On the side of a robot's forearm a small hatch covers the plugs of two motors. The opening in the casting is 66 × 40 mm with 8 mm corners, in a machined flat. The hatch is a flat plate of 2 mm aluminium, 88 × 54 mm, also with 8 mm corners, held by four M4 screws at 77 × 36 mm; all are centred on one point. The forearm rolls to any angle in welding dust and occasional splashes, so the joint between plate and casting must be sealed on every side, and sealed again after service. One robot has one such hatch, and 1,500 robots are built a year.

Plate and casting are both flat, so the seal is a flat frame. It takes the plate's outline and the casting's opening, which gives a land of 11 mm at the ends and 7 mm along the sides, with nothing hanging into the plugs' way.

The sheet is soft closed-cell NBR sponge, 2 mm thick, because four M4 screws can't squeeze a solid sheet through so thin a plate. Solid NBR, 1 mm thick, takes about 0.9 MPa for a squeeze of 20%, which is 6 N per mm along a 7 mm side. Between screws 77 mm apart, half the plate's width (27 × 2 mm, I = 18 mm⁴) would bow under it by 5 × 6 × 77⁴ / (384 × 70,000 × 18) = 2.2 mm, against a squeeze of 0.2 mm. Such a gasket would be pinched at the screws and slack in the middle of both long sides, where dust and splashes would get in.

The screws are turned down only to a gap of 1.2 mm and held there by thread lock. That is 0.8 mm, or a little over one turn, from where their heads touch the plate, and leaves an M4 × 8 screw 4.8 mm of thread in the casting. At about 0.07 MPa the sponge loads a side with 0.5 N/mm. The plate then bows by 0.2 mm, and the middle keeps 0.6 mm of the 0.8 mm squeeze. Squeezed for long, the sponge recovers only in part, so a new gasket goes in when the hatch is opened for service. A solid cord in a groove would bow the plate too, and would need a milled groove in the casting.

The 4.5 mm screw holes sit in the wide ends of the frame and keep about 3 mm of rubber on either side. They locate the gasket on its screws. A steel-rule die cuts the whole piece in one stroke.

The model, in OpenSCAD:

```openscad
// Hatch gasket.

$fn = 96;

GASKET = 2;  // soft sponge, as cut; the screws squeeze it to 1.2
CLEAR = 4.5;  // clearance hole for an M4 screw

function grid(w, h) = [[-w / 2, -h / 2], [w / 2, -h / 2], [w / 2, h / 2], [-w / 2, h / 2]];

module oblong(u0, u1, v0, v1, r) {
    translate([u0 + r, v0 + r])
        offset(r = r)
            square([u1 - u0 - 2 * r, v1 - v0 - 2 * r]);
}

module hatch_rim() {
    oblong(-44, 44, -27, 27, 8);
}

module hatch_window() {
    oblong(-33, 33, -20, 20, 8);
}

points = grid(77, 36);  // hatch screws
thickness = GASKET;

linear_extrude(height = thickness)
    difference() {
        hatch_rim();
        hatch_window();
        for (p = points)
            translate(p)
                circle(d = CLEAR);
    }
```
